Needed: the sliding block that ties a hub motor to its suspension in an indoor robot. 300 a year.

Datum: the axle's centre line where it crosses the plane of the two guide rods, robot at rest.

- Guides: two upright 12 mm rods, 36 mm before and behind the datum, running in bronze bushes of 16 mm outside diameter.
- Travel: 9 mm up and down. Downward it ends on the rods' 18 mm shoulders, which lie 24 mm below the datum.
- Axle: 12 mm, fixed, with one flat 5 mm from its centre, facing down. Its shoulder bears 16 mm outboard of the datum; its end, where the leads leave, is 22 mm inboard.
- The motor must come out downward, with the rods in place.
- Loads: 270 N upward at the wheel, 48 mm outboard; 12 N m of motor torque about the axle.
- A steel cap, 30 × 38 × 8 mm, is available to close the axle's seat. It has two 6.6 mm holes for M6 screws, 12 mm before and behind the datum.

Two upright bores and a crossing axle seat must be square to each other, so the carrier is milled from a 6061-T6 block, with seats and axle bore reamed.

The rod shoulders lie 24 mm down and the travel is 9, which puts the underside at 15 mm; the block is 30 high. It is 32 wide, from the axle's shoulder to 6 mm short of the axle's end, so the leads come out freely. At 104 long it leaves 8 mm of metal round each 16 mm bush.

The axle bore is opened downward by a 12.2 mm slot, so the motor drops out. A notch 40 mm wide takes the cap. Its roof is 4.5 mm below the axle's centre and the flat is at 5, so the cap clamps the axle and not the block.

The flat is 6.6 mm wide: 12 N m at its edge is 12 / 0.0033 = 3.6 kN. Two M6 threads beside the slot hold that at about 4 kN each.

CAD program (FreeCAD, mm):

```python
"""Wheel carrier."""

import FreeCAD as App
import Part
from FreeCAD import Vector

UP = Vector(0, 0, 1)
DOWN = Vector(0, 0, -1)
SIDES = (1, -1)  # the robot's left is +x

AXLE_D = 12
AXLE_FLAT = 5
CARRIER_SIZE = (32, 104, 30)
ROD_Y = 36
BUSH_D = 16
AXLE_NOTCH = (40, AXLE_FLAT - 0.5)
AXLE_SLOT = AXLE_D + 0.2
AXLE_TAPS = [Vector(0, s * 12, -AXLE_NOTCH[1]) for s in SIDES]


def brick(x0, x1, y0, y1, z0, z1):
    return Part.makeBox(x1 - x0, y1 - y0, z1 - z0, Vector(x0, y0, z0))


width, length, height = CARRIER_SIZE
carrier = brick(-width / 2, width / 2, -length / 2, length / 2, -height / 2, height / 2)
corners = [e for e in carrier.Edges if e.BoundBox.ZLength > height / 2]
carrier = carrier.makeFillet(8, corners)

bushes = [Vector(0, s * ROD_Y, height / 2) for s in SIDES]
for bush in bushes:
    carrier = carrier.cut(Part.makeCylinder(BUSH_D / 2, height, bush, DOWN))
carrier = carrier.cut(Part.makeCylinder(AXLE_D / 2, width, Vector(width / 2, 0, 0), Vector(-1, 0, 0)))
carrier = carrier.cut(brick(-width, width, -AXLE_NOTCH[0] / 2, AXLE_NOTCH[0] / 2, -height, -AXLE_NOTCH[1]))
carrier = carrier.cut(brick(-width, width, -AXLE_SLOT / 2, AXLE_SLOT / 2, -height, 0))
for tap in AXLE_TAPS:
    carrier = carrier.cut(Part.makeCylinder(6 / 2, height, tap, UP))
for bush in bushes:
    carrier = carrier.cut(Part.makeCone(BUSH_D / 2 + 0.5, BUSH_D / 2 - 0.5, 1, bush, DOWN))

result = carrier.removeSplitter()
Part.show(result)
```
